One pin joins the two arms of a hair straightener, and 200,000 are needed a year. Measure along its axis from the outer floor of the first lug, in mm.

The fixed arm's lugs fill 0 to 1.5 and 28.9 to 30.4. The moving arm's ears fill 1.7 to 3.9 and 26.5 to 28.7. All four bores are moulded in PPS with 40% glass fibre, 5.0 across. The ears must turn freely through 12.5 degrees, and tightening must never pinch the lugs together.

Outside each lug is a recess, 2.5 deep and 13.8 clear across, under a cap. The line stocks M3 x 6 button-head screws (head 1.65 high) and 7 mm washers 0.5 thick, and reaches the joint from both sides.

A spring loads the pin crosswise with 15 to 33 N. When the arms snap open it takes about 300 N for an instant, shared by the two ears.

Brass C360 turns, drills and taps quickly on bar. The glass in the ears can scour it, but the wear should be slow: 33 N on the two ears presses with about 1.5 MPa, and a stroke slides only 0.5 mm.

The shank is 4.85 mm, which leaves 0.15 mm in the bores, and the steady spring load holds that play to one side. It is 30.6 mm long, 0.2 mm more than the stack of lugs. The washer therefore seats on the pin's end, and a tight screw cannot pinch the hinge.

A 7 mm head, 1.2 mm high, fits in the first recess. Under it a knurl 1.2 mm long bites into the first lug and keeps the pin from turning while the screw is driven. Its lead-in ends at 1.6 mm, before the ear begins, so the ear runs on smooth brass.

The M3 thread is 7 mm deep for 5.5 mm of screw. It hollows the pin under the far ear, where 11.4 mm² remain: 150 N gives 13 MPa in shear. Bending gives more: from mid-ear to mid-lug is 2.05 mm, and 308 N mm on a section modulus of 9.6 mm³ makes 32 MPa. Both are little for brass. A chamfered end finds the four bores.

The part in CadQuery (millimetres):

```python
"""Hinge pin."""

import math
import cadquery as cq

LUG_FLOOR = 15.2
BORE, PIN_D = 5, 4.85  # the bores are moulded to size, and the opening spring takes up their play
PIN_HEAD_D, PIN_HEAD, PIN_CHAMFER, PIN_LENGTH = 7, 1.2, 0.4, 2 * LUG_FLOOR + 0.2
PIN_THREAD = 3
TAP_DEPTH = 7
TAP_DRILL = 2.5
DRILL_DEPTH = 9
PIN_SINK = 3.2
KNURL_D, KNURL_L, KNURL_LEAD = BORE + 0.05, 1.2, 0.4


def tan(angle):
    return math.tan(math.radians(angle))


def turned(*profile):
    """A round part along z from its half section: radius, z."""
    return cq.Workplane("XZ").polyline(profile).close().revolve(360, (0, 0), (0, 1))


pin = turned(
    (0, -PIN_HEAD),
    (PIN_HEAD_D / 2, -PIN_HEAD),
    (PIN_HEAD_D / 2, 0),
    # the knurl, 5.3 over its crests, bites into the lug and holds the pin while its screw is tightened
    (KNURL_D / 2, 0),
    (KNURL_D / 2, KNURL_L),
    (PIN_D / 2, KNURL_L + KNURL_LEAD),
    (PIN_D / 2, PIN_LENGTH - PIN_CHAMFER),
    (PIN_D / 2 - PIN_CHAMFER, PIN_LENGTH),
    (0, PIN_LENGTH),
)
drill = turned(
    (0, PIN_LENGTH),
    (TAP_DRILL / 2, PIN_LENGTH),
    (TAP_DRILL / 2, PIN_LENGTH - DRILL_DEPTH),
    (0, PIN_LENGTH - DRILL_DEPTH - TAP_DRILL / 2 / tan(59)),
)

result = (
    pin.faces(">Z")
    .workplane(origin=(0, 0, PIN_LENGTH))
    .cskHole(PIN_THREAD, PIN_SINK, 60, TAP_DEPTH)
    .cut(drill)
)
```
